The sheet-metal motor box of a rotary table is open at the front, where a milled belt case closes it over a gasket. This part stiffens the mouth and takes the case's screws.

Measured from the tilt axis (z up) and the housing's end face (x outward):
- Box: 2 mm stainless 304 sheet. Its mouth is free from x = 3 to 174 and z = −129 to 77, with 2 mm radii in its folds.
- Belt case: seven M5 screws, at x = 18, 88 and 158 on both z = 60 and z = −112, and at (158, −25). Beside the box it is screwed to the housing itself.
- Motor: 80 mm square with 4.8 mm chamfers on its corners, goes in from the front with its axis at (52.2, −64.3), and slides ±2 mm in x to tension the belt.
- Cables pass through the case between x = 120 and 151, z = −18 and 52.
- A 4 mm air tube to the brake passes through the case at (16, 47).
- Coolant must stay out; the case comes off for service.
- Quantity: 200 a year.

M5 screws would find only 2.5 turns of thread in the box's 2 mm sheet. A 5 mm plate gives them six, and a flat, stiff land for the gasket. It is laser-cut from stainless 304, like the box, so that it can be welded into the mouth and passivated with it. Then its seven holes are tapped.

- The outline fills the mouth, 171 × 206 mm, with 2 mm corners to suit the folds.
- One window, 142 × 157.5 mm, serves motor, cables and air tube. It clears the motor by 1.2 mm below, and by 1.2 mm at the side when the motor stands nearest the housing. The tightest spot is then the motor's chamfered lower corner, which clears the window's 10 mm radius by only 0.3 mm.
- The bars above, below and on the outer side are 23 to 25 mm wide and carry the screws.
- The bar beside the housing is only 6 mm wide, because the motor needs the room. It has no screws along its length: there the case is held by the housing.

The model, in OpenSCAD:

```openscad
// Box frame, in mm. x starts at the housing's other face, so the brief's x = 0 is x = 102 here; y is the brief's z.
// z points to the front: the gasket lies on the face at z = FRAME_T.

$fn = 96;

SHEET = 2;
BEND_R = 2;
GASKET = 1;
HOUSING_T = 102;
ROOM_R = 10;
BOX_X1 = 278;
BOX_Z0 = -131;
BOX_Z1 = 79;
HOOD_X = HOUSING_T + GASKET;
MOTOR_OPENING = [111, 198, -105.5, -8];
CABLE_OPENING = [222, 253, -18, 52];
HOOD_SCREWS = concat([for (x = [120, 190, 260], z = [60, -112]) [x, z]], [[260, -25]]);
HOOD_SCREW_D = 5;
FRAME_T = 5;

FRAME_WINDOW = [MOTOR_OPENING[0], CABLE_OPENING[1], MOTOR_OPENING[2], CABLE_OPENING[3]];
box = [HOOD_X + SHEET, BOX_X1 - SHEET, BOX_Z0 + SHEET, BOX_Z1 - SHEET];

// A rectangle [u0, u1, v0, v1] with all its corners rounded.
module outline(b, radius) {
    offset(r = radius)
        offset(delta = -radius)
            translate([b[0], b[2]])
                square([b[1] - b[0], b[3] - b[2]]);
}

linear_extrude(height = FRAME_T)
    difference() {
        outline(box, BEND_R);
        outline(FRAME_WINDOW, ROOM_R);
        for (p = HOOD_SCREWS)
            translate(p)
                circle(d = HOOD_SCREW_D);
    }
```
